At the long end of a clutch lever, this screw meets the flat, hard face of a release bearing, which pushes along its axis with 1.3 kN at each stroke and 2 kN at worst while the lever tilts up to 6°. It runs in a 16 mm deep M10 × 1 thread and is locked by a nut 8.4 mm high and 16 mm across flats; from the nut's seat, the contact point stands 20.5 mm out and must adjust at least 2 mm each way with a full diameter of thread engaged. The nut must be tightened and slackened with a ring spanner while the screw is held still from the bearing's side, in a clutch build of 9,000 levers a year.

The contact face is crowned to a 16 mm radius. At 6° of tilt the contact moves only 16 × sin 6° = 1.7 mm, well inside the head, so no edge digs into the bearing.

At 1.3 kN the contact circle is about 1 mm across and the peak pressure about 2,350 MPa. The crown must be hard, but a brittle thread could crack. I use 16MnCr5, case-harden the head only, and quench the whole, so the thread stays tough.

The hexagon is 12 mm across flats and 13.9 mm over corners, so a 16 mm ring spanner passes over it to the nut. The head is 6.5 mm high and its underside stands 14 mm from the seat. That leaves 5.6 mm above the nut, of which 4.6 mm is usable inward. With 28 mm under the head, a full diameter still engages when the screw is backed out 3 mm.

Cold heading and thread rolling suit the shape and the yearly number.

The part in FreeCAD (millimetres):

```python
"""Adjusting screw. z = 0 is the underside of its head, 14 mm out from the nut's seat; +z points to the release bearing."""

import math
import FreeCAD as App
import Part
from FreeCAD import Vector

SCREW_D, SCREW_PITCH = 10, 1
SCREW_L = 28  # a diameter of thread still engages when it is backed out 3
SCREW_AF, SCREW_HEAD_H, CROWN_R = 12, 6.5, 16  # the hexagon is sized to go with the stock nut


def tan(degrees):
    return math.tan(math.radians(degrees))


def chamfered_hexagon(across_flats, height):
    """The head's hexagon, standing on z = 0, with its corners turned off at 30 degrees."""
    r = across_flats / 2
    drop = r / 2 * tan(30)
    # the profile stands over the middle of a flat, which keeps the seam off the corners
    profile = [(0, 0), (r, 0), (1.5 * r, drop), (1.5 * r, height - drop), (r, height), (0, height), (0, 0)]
    turned = Part.Face(Part.makePolygon([Vector(0, y, z) for y, z in profile])).revolve(
        Vector(0, 0, 0), Vector(0, 0, 1), 360
    )
    corner_r = r / math.cos(math.radians(30))
    corners = [
        Vector(corner_r * math.cos(math.radians(a)), corner_r * math.sin(math.radians(a)), 0)
        for a in range(0, 360, 60)
    ]
    hexagon = Part.Face(Part.makePolygon(corners + corners[:1])).extrude(Vector(0, 0, height))
    return turned.common(hexagon)


# the crown that the release bearing pushes on
crown = Part.makeSphere(CROWN_R, Vector(0, 0, SCREW_HEAD_H - CROWN_R), Vector(0, -1, 0))

shank = Part.makeCylinder(SCREW_D / 2, SCREW_L, Vector(0, 0, -SCREW_L))
end_edges = [e for e in shank.Edges if e.BoundBox.ZMax < -SCREW_L / 2]
shank = shank.makeChamfer(0.8 * SCREW_PITCH, end_edges)

result = chamfered_hexagon(SCREW_AF, SCREW_HEAD_H).common(crown).fuse(shank).removeSplitter()
Part.show(result)
```
